A thin-walled square tube, 23 mm inside with 0.5 mm corners, has to be bolted through near its open end without being crushed, and this part goes inside to prevent that. Measured from the open end, two M3 bolts pass upright on the centre line at 6.5 and 25 mm and one M3 bolt passes crosswise at 17 mm; the tube's own 3.2 mm holes locate all three. Outside, a 3 mm laminate plate lies on each of the tube's four faces, under the bolts' heads and nuts. Three 3.5 mm motor wires must also get past, two on one side and one on the other, the part is bonded in, and 2,000 are needed a year.

The bolts squeeze the tube in both directions, yet the wires need a way through, so a solid block won't do. An extruded aluminium profile gives the section without machining. Two 1.5 mm webs, 6 mm apart, stand on either side of the upright bolts and take their squeeze. The flanges at top and bottom reach the side walls and take the cross bolt's. That bolt passes 9.8 mm from either flange, so it is the 3 mm plates outside that carry its squeeze to them; the tube's thin wall alone would bend. Outside each web is a channel 6.8 mm wide for the wires.

The profile is 22.6 mm square, which leaves 0.2 mm of epoxy a side. Sawn to 32 mm, it runs 7 mm past the last bolt. The inner end has a 0.8 mm chamfer to lead it into the tube. Its holes are 3.6 mm, so they never fight the tube's over the bolts' position.

The model, in OpenSCAD:

```openscad
// Tip insert of an arm, which is the square tube. The tube's open end is at x = -33, and the tube runs from there toward -x; z is upright.

$fn = 96;
eps = 0.01;

tube = 26;
tube_wall = 1.5;
arm_tip = -33;
tip_bolts = [-58, -39.5];
glue = 0.2;  // takes the tolerances of tube and profile
insert = tube - 2 * tube_wall - 2 * glue;  // anti-crush profile
insert_wall = 1.5;
insert_gap = 6;
insert_corner = 0.5;
insert_lead_in = 0.8;
insert_m3 = 3.6;
tip_insert = 32;
box_middle = -5.5;
cross_bolt = box_middle - 44.5;

// Two webs carry the bolts' squeeze, and the motor wires pass outside them.
module insert_section() {
    web = insert_gap / 2 + insert_wall;
    flange = insert / 2 - insert_wall;
    difference() {
        // rounds the outer and the inner corners
        offset(r = insert_corner)
            offset(r = -2 * insert_corner)
                offset(delta = insert_corner)
                    difference() {
                        square(insert, center = true);
                        for (side = [0, 1])
                            mirror([side, 0])
                                translate([web, -flange])
                                    square([insert, 2 * flange]);
                    }
        offset(r = insert_corner)
            square([insert_gap - 2 * insert_corner, 2 * flange - 2 * insert_corner], center = true);
    }
}

// Square bar from x to beyond the tube's open end.
module bar(x, size) {
    translate([x, -size / 2, -size / 2])
        cube([arm_tip + eps - x, size, size]);
}

// Envelope that chamfers the end that enters the tube first.
module lead_in() {
    end = arm_tip - tip_insert;
    hull() {
        bar(end - eps, insert - 2 * (insert_lead_in + eps));
        bar(end + insert_lead_in + eps, insert + 2 * eps);
    }
}

// Holes through a piece of an arm.
module bolt_holes() {
    for (x = tip_bolts)
        translate([x, 0, 0])
            cylinder(h = 2 * tube, d = insert_m3, center = true);
    translate([cross_bolt, 0, 0])
        rotate([90, 0, 0])
            cylinder(h = 2 * tube, d = insert_m3, center = true);
}

difference() {
    intersection() {
        translate([arm_tip - tip_insert, 0, 0])
            rotate([90, 0, 90])
                linear_extrude(height = tip_insert)
                    insert_section();
        lead_in();
    }
    bolt_holes();
}
```
